We need 1,500 lids a year to close the wiring box in a robot's base against overspray and water-based paint. The box holds the motors' 400 V wires. Measured from the robot's turning axis, with x forward, the opening runs from x = −345 to −184 and y = ±130 in a flat milled face, with M5 threads at (−343, ±132), (−181, ±132), (−349, ±55) and (−176, 0); a 1.2 mm rubber gasket lies between and is squeezed to 1 mm. A lug on the turning frame sweeps over the box 17 mm above that face, at a radius of 234 to 256 mm, and must never touch.

The sweeping lug sets the height. The lid's top lies 13 mm above the base, gasket included, which leaves 4 mm.

It is an aluminium sand casting, 192 × 298 mm, which needs only a simple pattern at this volume. The underside is faced in one cut to give a flat sealing land 25 to 28 mm wide. Inside the land the lid is hollowed to a 5 mm roof.

Seven M5 screws clamp 4 mm of metal. Their heads sit in 9.5 mm counterbores, 3 mm below the top, so nothing stands up into the lug's path. Three of them stand close to the lid's sides, and each has a round boss, 14 mm across, from the rim up to 8 mm above the underside. Without it, the counterbore of the front screw, at (−176, 0), would break out through the side: the head would overhang the step by 1.25 mm, and only 0.25 mm of metal would be left beside the hole. At the two rear screws at (−349, ±55) the counterbore's wall would thin from 1.25 mm to nothing. The bosses keep at least 2 mm round all three. The sides step in above a thin rim and the top edge slopes. The lid is tumbled to take off its edges, then painted with the seats under the screw heads masked: the lid lies on rubber, so only its screws can earth it, and paint on the seats could cut it off. The screws go in unpainted, and are painted over once they are tight, which also covers the bare metal round their heads. The base's designer is asked to keep the seven threads free of paint.

The model, in FreeCAD:

```python
"""Box lid. x and y count from the robot's turning axis, levels from the floor; the box's milled face lies at level 125."""

import math
import FreeCAD as App
import Part
from FreeCAD import Vector

CLEARANCE = {3: 3.4, 4: 4.5, 5: 5.5, 6: 6.6, 8: 9, 10: 11, 16: 18.5}
STOCK = 3  # machining stock on castings
GASKET_GAP = 1


def outline(plan, by, level):
    """A rounded rectangle (x0, x1, y0, y1, corner radius), grown by so much, at a level."""
    x0, x1, y0, y1, r = plan
    centres = [(x0 + r, y0 + r), (x1 - r, y0 + r), (x1 - r, y1 - r), (x0 + r, y1 - r)]
    arcs = [
        Part.makeCircle(r + by, Vector(x, y, level), Vector(0, 0, 1), start, start + 90)
        for (x, y), start in zip(centres, (180, 270, 0, 90))
    ]
    edges = []
    for arc, following in zip(arcs, arcs[1:] + arcs[:1]):
        leave = arc.valueAt(arc.LastParameter)
        meet = following.valueAt(following.FirstParameter)
        edges += [arc, Part.LineSegment(leave, meet).toShape()]
    return Part.Wire(edges)


def stack(plan, rows):
    """A drafted solid of one outline: rows (level, growth of the outline, radius of the edge)."""
    solid = Part.makeLoft([outline(plan, by, level) for level, by, _ in rows], True, True)
    for level, _, edge in rows:
        if edge:
            rim = [e for e in solid.Edges if all(abs(v.Z - level) < 0.001 for v in e.Vertexes)]
            solid = solid.makeFillet(edge, rim)
    return solid


BASE_TOP = 125
BASE_REAR = -360
BOX_FRONT = -168
BOX_HALF = 146
LID_PLAN, LID_TOP = (BASE_REAR, BOX_FRONT, -BOX_HALF - 3, BOX_HALF + 3, 20), 138
LID_FACE = BASE_TOP + GASKET_GAP
LID_BOLTS = [(x, y) for x in (-343, -181) for y in (-132, 132)] + [(-349, 55), (-349, -55), (-176, 0)]
BOLT_SIZE = 5
BOLT_HEAD = LID_FACE + 4


def box_lid_body():
    rim = stack(LID_PLAN, [(LID_FACE - STOCK, 0, 0), (LID_FACE + 3, -0.3, 0.5)])
    top = stack(LID_PLAN, [(LID_FACE, -4, 0), (LID_TOP - 4, -6, 3), (LID_TOP, -19, 0)])
    # bosses round the counterbores that lie close to the sides
    height = LID_TOP - 4 - (LID_FACE + 1)
    bosses = [
        Part.makeCone(7, 7 - height * math.tan(math.radians(2)), height, Vector(x, y, LID_FACE + 1))
        for x, y in LID_BOLTS[4:]
    ]
    return rim.fuse(top).removeSplitter().multiFuse(bosses).removeSplitter()


def box_lid_room():
    plan = (BASE_REAR + 24, BOX_FRONT - 24, 24 - BOX_HALF, BOX_HALF - 24, 14)
    return stack(plan, [(LID_FACE - 25, -1, 0), (LID_FACE - STOCK, 0, 0), (LID_TOP - 5, -4, 3)])


lid = box_lid_body().cut(box_lid_room())

# milled face
x0, x1, y0, y1, _ = LID_PLAN
lid = lid.cut(Part.makeBox(x1 - x0 + 8, y1 - y0 + 8, STOCK + 1, Vector(x0 - 4, y0 - 4, LID_FACE - STOCK - 1)))

# the screws' seats stay free of paint, and earth the lid
for x, y in LID_BOLTS:
    lid = lid.cut(Part.makeCylinder(9.5 / 2, LID_TOP + 1 - BOLT_HEAD, Vector(x, y, BOLT_HEAD)))
    lid = lid.cut(Part.makeCylinder(CLEARANCE[BOLT_SIZE] / 2, BOLT_HEAD - BASE_TOP, Vector(x, y, BASE_TOP)))

result = lid.removeSplitter()
Part.show(result)
```
